Valve body on the rear of a hydraulic hammer's cylinder. Datum: the cylinder's foot and middle line; z up, y sideways.
- Ports in the cylinder's rear face, 90 mm behind the middle line: pressure z 100, pilot 173 and upper room 316, all at y 0; return 210 and drains 50 and 400 at y -13. Bores 10 to 20 mm, the drains' 5.
- A 25 mm shuttle, standing from z 169 to 385, lifts 18 mm. Down, it joins the upper room to return; up, to pressure. A closed cover with a 36 mm spigot guides its stem.
- Two G3/4 hose ends at the rear; an M22x1.5 accumulator on the pressure way, upright on top.
- 180 bar, relief 210. Every blow shakes the block along the cylinder.
- The shuttle's bore must be replaceable without the cylinder.
- 40 a year.

Six ports and a shuttle in one body mean straight drilled ways, so the block is milled from 42CrMo4 flat bar, 85 x 140 x 395 mm. That steel can be induction-hardened in the shuttle's bore, which is then honed. The mating face is ground last.

Pressure runs up one 20.5 mm gallery at y = 52, straight to the accumulator. It leaves 12 mm of wall beside the end threads. A second gallery gathers both drains and leads them to the return. Ring grooves of 32 mm open return and upper room all round the shuttle, so the oil doesn't push it sideways.

Four M12 screws clamp the block. Three ports at 210 bar on 28 mm seal seats push it off with 39 kN. They centre on z 196, below the screws' middle at 242, so the lower screw at y = 30 takes the most, about 16 kN. An M12 of class 10.9, tightened to some 55 kN, holds that. The shaking would work those screws loose, so two 16 mm dowels, pressed 24 mm deep, carry it instead.

CAD program (CadQuery, mm):

```python
"""Valve block. Pressure runs up the gallery to the accumulator, across to the piston's lower shoulder and across to the spool's chamber.
The leak gallery leads both seal drains and the room over the shuttle's stem to the return. The spool's bore is hardened and honed."""

import cadquery as cq

PITCH = {6: 1, 8: 1.25, 10: 1.5, 12: 1.75, 16: 2, 20: 2.5, 24: 3}  # ISO 261, coarse
CORE = {6: 5, 8: 6.8, 10: 8.5, 12: 10.2, 16: 14, 20: 17.5, 24: 21}  # tap drills
CLEAR = {6: 6.6, 8: 9, 10: 11, 12: 13.5, 16: 17.5, 20: 22, 24: 25}  # ISO 273
G_THREE_QUARTER_D, G_THREE_QUARTER_CORE = 26.4, 24.5  # ISO 228 G3/4
M16_FINE_D, M16_FINE_CORE = 16, 14.5
M22_FINE_D, M22_FINE_CORE = 22, 20.5
LEAD_IN, ROOT_R = 1, 0.5  # chamfer of bores and shaft ends, radius at the shoulders of hardened pieces
CELL = 180
PORTS = [(100, 0, 20), (173, 0, 10), (210, -13, 14), (316, 0, 20)]  # height, side, size: pressure, pilot, return, upper room
DRAINS = [(50, -13, 10), (400, -13, 10)]  # leak oil, from before the nose's seals and from the seal holder
CORD_DEPTH = 2.4
BLOCK_T, BLOCK_W, BLOCK_FROM, BLOCK_TO, SPOOL_X, GALLERY_Y = 85, 140, 25, 420, -139, 52  # the valve block
BLOCK_SIDE = 75  # its face beside the gallery, from the tool's axis
BLOCK_SCREWS, BLOCK_SPOT, BLOCK_SPOT_DEPTH = [(z, y) for y in (-40, 30) for z in (143, 340)], 22, 5
DOWELS = [(30, 65), (30, 265)]
DOWEL_D = 16
DOWEL_IN = 24
LEAK_GALLERY, RETURN_Z, PILOT_JET = (-103, -22), 289, 5  # the jet in the pilot port sets the shuttle's speed
SPOOL_D = 25
SPOOL_FLOOR = 169
WELL_D = 24.7
WELL_TOP = 245
GALLERY_D, RETURN_GALLERY_W, UPPER_GALLERY_W = 32, 16, 22  # ring grooves, by which both ports open all round the shuttle
CHAMBER_D, CHAMBER_Z, MOUTH_BREAK, FEED_Z, INLET_PORT_Z = 36, 354, 0.3, 365, 245
RELIEF_D, RELIEF_W, RELIEF_RAMP, RELIEF_WAY = 38, 8, 3, 6  # the drain opens in a ramped relief, which the cover's O-ring passes uncut
COVER_CIRCLE = 52
COVER_THREAD = 18
HOSE_THREAD = 21
PLUG_THREAD = 17
HOSE_CORE = 28

BLOCK_REAR = -CELL / 2 - BLOCK_T
PORT_SEAT, PORT_DEPTH, CROSS_DEPTH, HOSE_WAY, LEAK_THREAD = 28, -CELL / 2 - SPOOL_X, BLOCK_SIDE + 8, 18, 13
SPOOL_GALLERIES = [(d, z + side * w / 2)
                   for z, w in ((RETURN_Z, RETURN_GALLERY_W), (PORTS[3][0], UPPER_GALLERY_W))
                   for d, side in ((SPOOL_D, -1), (GALLERY_D, -1), (GALLERY_D, 1), (SPOOL_D, 1))]
RELIEF = [(d, DRAINS[1][0] + side * (RELIEF_W / 2 + ramp)) for d, side, ramp in
          ((CHAMBER_D, -1, RELIEF_RAMP), (RELIEF_D, -1, 0), (RELIEF_D, 1, 0), (CHAMBER_D, 1, RELIEF_RAMP))]

# the block's faces, with the coordinates in which their holes are placed
front = cq.Workplane("YZ", origin=(-CELL / 2, 0, 0))  # y, z
rear = cq.Workplane("ZY", origin=(BLOCK_REAR, 0, 0))  # z, y
side_face = cq.Workplane("ZX", origin=(0, BLOCK_SIDE, 0))  # z, x
top = cq.Workplane("XY", origin=(0, 0, BLOCK_TO))  # x, y
bottom = cq.Workplane("YX", origin=(0, 0, BLOCK_FROM))  # y, x

# the spool's bore, from corners (diameter, z)
steps = [(0, SPOOL_FLOOR), (WELL_D, SPOOL_FLOOR), (WELL_D, WELL_TOP), (SPOOL_D, WELL_TOP), *SPOOL_GALLERIES,
         (SPOOL_D, CHAMBER_Z - MOUTH_BREAK), (SPOOL_D + 2 * MOUTH_BREAK, CHAMBER_Z), (CHAMBER_D, CHAMBER_Z), *RELIEF,
         (CHAMBER_D, BLOCK_TO - RELIEF_RAMP), (RELIEF_D, BLOCK_TO), (0, BLOCK_TO)]
bore = (
    cq.Workplane("XZ", origin=(SPOOL_X, 0, 0))
    .polyline([(d / 2, z) for d, z in steps])
    .close()
    .revolve(360, (0, 0, 0), (0, 1, 0))
    .edges("%CIRCLE")
    .filter(lambda e: abs(e.radius() - GALLERY_D / 2) < 1e-4)
    .fillet(ROOT_R)
)

block = (
    cq.Workplane("XY", origin=(BLOCK_REAR + BLOCK_T / 2, BLOCK_SIDE - BLOCK_W / 2, BLOCK_FROM))
    .box(BLOCK_T, BLOCK_W, BLOCK_TO - BLOCK_FROM, centered=(True, True, False))
    .cut(bore)
)

# pressure gallery and its cross holes, plugged at their ends
block = (
    block.copyWorkplane(top)
    .pushPoints([(SPOOL_X, GALLERY_Y)])
    .cboreHole(M22_FINE_CORE, M22_FINE_D, PLUG_THREAD)
    .copyWorkplane(bottom)
    .pushPoints([(GALLERY_Y, SPOOL_X)])
    .hole(M22_FINE_D, PLUG_THREAD)
    .copyWorkplane(side_face)
    .pushPoints([(z, SPOOL_X) for z in (PORTS[0][0], FEED_Z)])
    .cboreHole(M22_FINE_CORE, M22_FINE_D, PLUG_THREAD, CROSS_DEPTH)
)

# leak gallery
block = (
    block.copyWorkplane(top)
    .pushPoints([LEAK_GALLERY])
    .cboreHole(M16_FINE_CORE, M16_FINE_D, LEAK_THREAD)
    .copyWorkplane(bottom)
    .pushPoints([LEAK_GALLERY[::-1]])
    .hole(M16_FINE_D, LEAK_THREAD)
)

# ports and drains, with seats for their seals
for (z, y, d), depth in zip(PORTS + DRAINS, (PORT_DEPTH, 28, 18, PORT_DEPTH, 18, 18)):
    block = block.copyWorkplane(front).pushPoints([(y, z)]).cboreHole(d, PORT_SEAT, CORD_DEPTH, depth)
for (z, y, _), d in ((PORTS[1], PILOT_JET), (DRAINS[1], RELIEF_WAY)):
    block = block.copyWorkplane(front).pushPoints([(y, z)]).hole(d, PORT_DEPTH)

# hose ports
for place, depth in (((INLET_PORT_Z, GALLERY_Y), BLOCK_T - PORT_DEPTH),
                     ((RETURN_Z, LEAK_GALLERY[1]), LEAK_GALLERY[0] - BLOCK_REAR)):
    block = (
        block.copyWorkplane(rear)
        .pushPoints([place])
        .hole(HOSE_WAY, depth)
        .copyWorkplane(rear)
        .pushPoints([place])
        .cboreHole(G_THREE_QUARTER_CORE, G_THREE_QUARTER_D, HOSE_THREAD, HOSE_CORE)
    )

# block screws, cover screws and dowels
block = (
    block.copyWorkplane(rear)
    .pushPoints(BLOCK_SCREWS)
    .cboreHole(CLEAR[12], BLOCK_SPOT, BLOCK_SPOT_DEPTH)
    .copyWorkplane(top)
    .center(SPOOL_X, 0)
    .polarArray(COVER_CIRCLE / 2, 0, 360, 4)
    .cboreHole(CORE[8], 8, COVER_THREAD, COVER_THREAD + 3 * PITCH[8])  # drilled three pitches deeper
    .copyWorkplane(front)
    .pushPoints(DOWELS)
    .cskHole(DOWEL_D, DOWEL_D + 2 * LEAD_IN, 90, DOWEL_IN)
)

result = block
```
